- One of two blades on a toy drone's rotor that turns clockwise, seen from above.
- Pivot: a 3 mm post, 7.9 mm from the rotor axis, between flat faces 2.4 mm apart. The blade must swing back at least 100° either way when it hits something, or when the drone is packed.
- At the middle of the rotor stands a 4.2 mm stem. The arm's top lies 5.7 mm below the middle of the pivot gap.
- The next rotor at the same height is 170 mm away.
- Lift: 0.14 N a blade at 5,000 rpm, with at most 5 N mm for the whole rotor. Strength: 0.25 N of lift at 6,200 rpm.
- Hits furniture often; 0 to 40 °C.
- 400,000 a year, sold as spares too.

Repeated knocks point to polypropylene: it bends, springs back and is light, which keeps the pull on the post down. The shape is twisted, so it is moulded.

The blade is 61.5 mm long from pivot to tip and makes a 139 mm rotor. At 5,000 rpm its area gives about 0.19 N per unit of lift coefficient, so 0.14 N needs about 0.7, which a thin cambered section can reach. Air flows down through the disc at about 2.8 m/s, or 6° at 50 mm radius. I set the blade at 16° inboard and 11° at the tip, so that it still meets the air at a useful angle.

The chord is 15.4 mm at its widest and narrows to 5.6 mm at the tip, where drag costs most torque. Thickness falls from 1.4 to 0.8 mm along the working part.

The eye is 2.2 mm thick with a 3.2 mm bore, so it has 0.2 mm of play both ways and swings freely. Its tail clears the stem by 0.6 mm.

The model, in CadQuery:

```python
"""Blade A."""

import math
import cadquery as cq

EYE_R = 3.7
EYE_TAIL = 5.2
EYE_THICK = 2.2
EYE_BORE = 3.2
BLADE_ROWS = [  # along the blade: leading edge, trailing edge, height over the eye's middle, pitch, camber, thickness, edge
    (2, 2.9, -2.9, 0, 0, 0.1, 1.7, 1.3), (4.5, 4.4, -6.0, 0, 4, 0.2, 1.6, 0.9), (8, 5.4, -8.5, 0.1, 12, 0.6, 1.4, 0.6),
    (13, 6.1, -9.3, 0.3, 16, 0.8, 1.3, 0.6), (21, 6.4, -8.4, 0.5, 16, 0.8, 1.2, 0.6), (31, 6.3, -7.1, 0.7, 15, 0.7, 1.1, 0.6),
    (41, 5.8, -5.9, 0.9, 14, 0.6, 1.0, 0.6), (50, 5.0, -4.9, 1.1, 13, 0.5, 0.9, 0.6), (57, 3.9, -3.9, 1.2, 12, 0.3, 0.9, 0.6),
    (61.5, 2.5, -3.1, 1.3, 11, 0.2, 0.8, 0.6)]


def camber_line(lead, trail, rise, pitch, camber):
    """Trailing edge, middle and leading edge of a blade's section, as (y, z)."""
    return [(y, rise + y * math.tan(math.radians(pitch)) + camber * (k == 1)) for k, y in enumerate((trail, (lead + trail) / 2, lead))]


def blade_section(x, lead, trail, rise, pitch, camber, thick, edge):
    line = list(zip(camber_line(lead, trail, rise, pitch, camber), (edge, thick, edge)))
    points = [(y, z - t / 2) for (y, z), t in line] + [(y, z + t / 2) for (y, z), t in line[::-1]]
    return (
        cq.Workplane("YZ", origin=(x, 0, 0))
        .moveTo(*points[0])
        .threePointArc(points[1], points[2])
        .lineTo(*points[3])
        .threePointArc(points[4], points[5])
        .close()
        .val()
    )


def make_blade_b():
    """It lifts when it turns anticlockwise, seen from above."""
    eye = (
        cq.Workplane("XY", origin=(0, 0, -EYE_THICK / 2))
        .circle(EYE_R)
        .extrude(EYE_THICK)
        .pushPoints([(2.4 - EYE_TAIL, 0)])
        .circle(2.4)
        .extrude(EYE_THICK)
        .faces(">Z")
        .workplane(origin=(0, 0, 0))
        .hole(EYE_BORE)
    )
    blade = cq.Solid.makeLoft([blade_section(*row) for row in BLADE_ROWS])
    return eye.union(cq.Workplane(obj=blade))


def make_blade_a():
    return make_blade_b().mirror("XZ")


result = make_blade_a()
```
